A motor's holding brake grips the shaft through one disc, which is yours to design. Springs press it between two flat steel faces with 720 N when new and 690 N when worn. It must hold 12 Nm, and may see 24 Nm.

Datum is the disc's middle plane. The steel faces stand at z = -2.5 and +2.5 when the brake is shut. The plate on the plus side is 3.6 mm thick with a 74 mm bore. The other part has a 48.5 mm bore. Three 7 mm posts stand round the disc on radius 50.

It slides on a hub with an involute spline: module 1.5, 35 teeth, 20°, 55.5 mm over the tips, toothed from z = -1.7 to +8.3. The hub enters from the plus side, unseen and with the brake open; a 1.5 mm bevel brings its teeth down to 52.5 mm at the end that goes in first, z = -1.7. With the brake open there is only 0.2 mm of free gap, at up to 4,000 r/min. Quantity: 4,000 a year.

Torque grows with radius, so the rubbing ring sits as far out as the posts allow. At 92 mm outside it clears them by 0.5 mm. With 76 mm inside, its mean radius is 42 mm and the pressure 720 / 2,111 = 0.34 MPa. Two faces then hold 12 Nm with a friction of 0.2 when new and 0.21 when worn. The compound's static friction has to be proved above that.

The disc is bakelite, pressed and cured in a shut mould. Both rubbing faces are then turned to 5 mm, because the thickness sets the small air gap. The web lies 0.5 mm below them, so only the ring rubs.

A 63 mm boss passes through the plate's bore and lengthens the spline to 8.2 mm of overlap, lead-ins included; 3.8 mm of it has teeth of full height. At 24 Nm the teeth carry 24,000 / 26.3 = 913 N on 650 mm² of flank, which is 1.4 MPa, or 2.8 MPa if only half of them bear. The spline is broached with 0.1 mm of play. A bevel at the boss guides the hub in. The loose disc may hang 0.5 / cos 60° = 1 mm off centre, between two posts, and 0.65 / cos 60° = 1.3 mm if play on their screws lets these stand 0.15 mm further out. To catch the hub, the bevel needs more than 52.5 + 2 × 1.3 = 55.1 mm. It opens to 55.5 mm at 45°, which makes it 2.9 mm deep. A bevel of 52.15 mm would be 0.35 mm smaller than the hub's end, and the teeth could land end on end.

The model, in build123d:

```python
"""Friction disc. Faced on both sides, as its thickness sets the air gap."""

from math import acos, cos, degrees, hypot, radians, sin, tan
from build123d import *

LEAD = 0.5  # bevel that fills the corner at the boss's foot
DISC_D = 92
LINING_ID = 76
DISC_T = 5
DISC_STOCK = 0.2
DISC_BOSS = (63, 4)
SPLINE_MODULE = 1.5
SPLINE_TEETH = 35
SPLINE_PLAY = 0.1


def polar(r, angle):
    return r * cos(radians(angle)), r * sin(radians(angle))


def chamfered(points):
    """Corners (r, z); a third number breaks that corner."""
    out = []
    for k, (r, z, *size) in enumerate(points):
        for other in (points[k - 1], points[(k + 1) % len(points)]) if size else ():
            share = size[0] / hypot(other[0] - r, other[1] - z)
            out.append((r + (other[0] - r) * share, z + (other[1] - z) * share))
        out += [] if size else [(r, z)]
    return out


def section(points, rounded=False):
    """A half section to revolve about Z. A third number is a chamfer, or a radius if rounded."""
    with BuildSketch() as s:
        Polygon(*([p[:2] for p in points] if rounded else chamfered(points)), align=None)
        for r, z, radius in (p for p in points if rounded and len(p) == 3):
            fillet(s.vertices().sort_by_distance((r, z, 0))[0], radius)
    return Plane.XZ * s.sketch


def ring(inner_d, outer_d, z0, z1, edge=0):
    """The half section of a plain ring."""
    corner = (edge,) if edge else ()
    return section([(inner_d / 2, z0, *corner), (outer_d / 2, z0, *corner), (outer_d / 2, z1, *corner), (inner_d / 2, z1, *corner)])


def spline_outline(tip_r, root_r, play=0):
    """Involute teeth of 20 degrees; play widens them."""
    pitch_r = SPLINE_MODULE * SPLINE_TEETH / 2
    base_r = pitch_r * cos(radians(20))
    involute = lambda r: degrees(tan(a := acos(min(base_r / r, 1))) - a)
    half = lambda r: 90 / SPLINE_TEETH + involute(pitch_r) - involute(r) + degrees(play / 2 / pitch_r)
    with BuildSketch() as s:
        with BuildLine():
            for k in range(SPLINE_TEETH):
                a, step = 360 * k / SPLINE_TEETH, 360 / SPLINE_TEETH
                for side in (-1, 1):
                    ThreePointArc(*(polar(r, a + side * half(r)) for r in (root_r, pitch_r, tip_r)))
                ThreePointArc(*(polar(tip_r, a + side * half(tip_r)) for side in (-1, 0, 1)))
                ThreePointArc(polar(root_r, a + half(root_r)), polar(root_r, a + step / 2), polar(root_r, a + step - half(root_r)))
        make_face()
    return s.sketch


SPLINE_TIP, SPLINE_ROOT = SPLINE_MODULE * (SPLINE_TEETH / 2 + 1), SPLINE_MODULE * (SPLINE_TEETH / 2 - 1.25)


def disc_moulding():
    """z = 0 is the middle of the rim, which alone rubs. The boss lengthens the spline, and has its lead-in."""
    face, web, top = DISC_T / 2 + DISC_STOCK, DISC_T / 2 - 0.5, DISC_T / 2 + DISC_BOSS[1]
    bore = SPLINE_ROOT + 0.2  # from here a bevel of 45 degrees opens to the hub's full width, and catches its end up to 1.5 mm off centre
    with BuildPart() as p:
        revolve(section([(SPLINE_ROOT + 0.1, -web), (LINING_ID / 2 - 1, -web), (LINING_ID / 2 + 0.4, -face), (DISC_D / 2 - 0.05, -face), (DISC_D / 2, 0),
                         (DISC_D / 2 - 0.05, face), (LINING_ID / 2 + 0.4, face), (LINING_ID / 2 - 1, web), (DISC_BOSS[0] / 2 + 0.3, web, LEAD), (DISC_BOSS[0] / 2, top),
                         (SPLINE_TIP, top), (bore, top - (SPLINE_TIP - bore)), (SPLINE_ROOT, 0)]), Axis.Z)
    return p.part


def disc_spline():
    return spline_outline(SPLINE_TIP + 0.3, SPLINE_ROOT + 0.45, SPLINE_PLAY)


with BuildPart() as p:
    add(disc_moulding())
    for side in (-1, 1):
        revolve(ring(LINING_ID - 2, DISC_D + 2, side * DISC_T / 2, side * DISC_T), Axis.Z, mode=Mode.SUBTRACT)
    extrude(disc_spline(), 2 * DISC_T, both=True, mode=Mode.SUBTRACT)

result = p.part
```
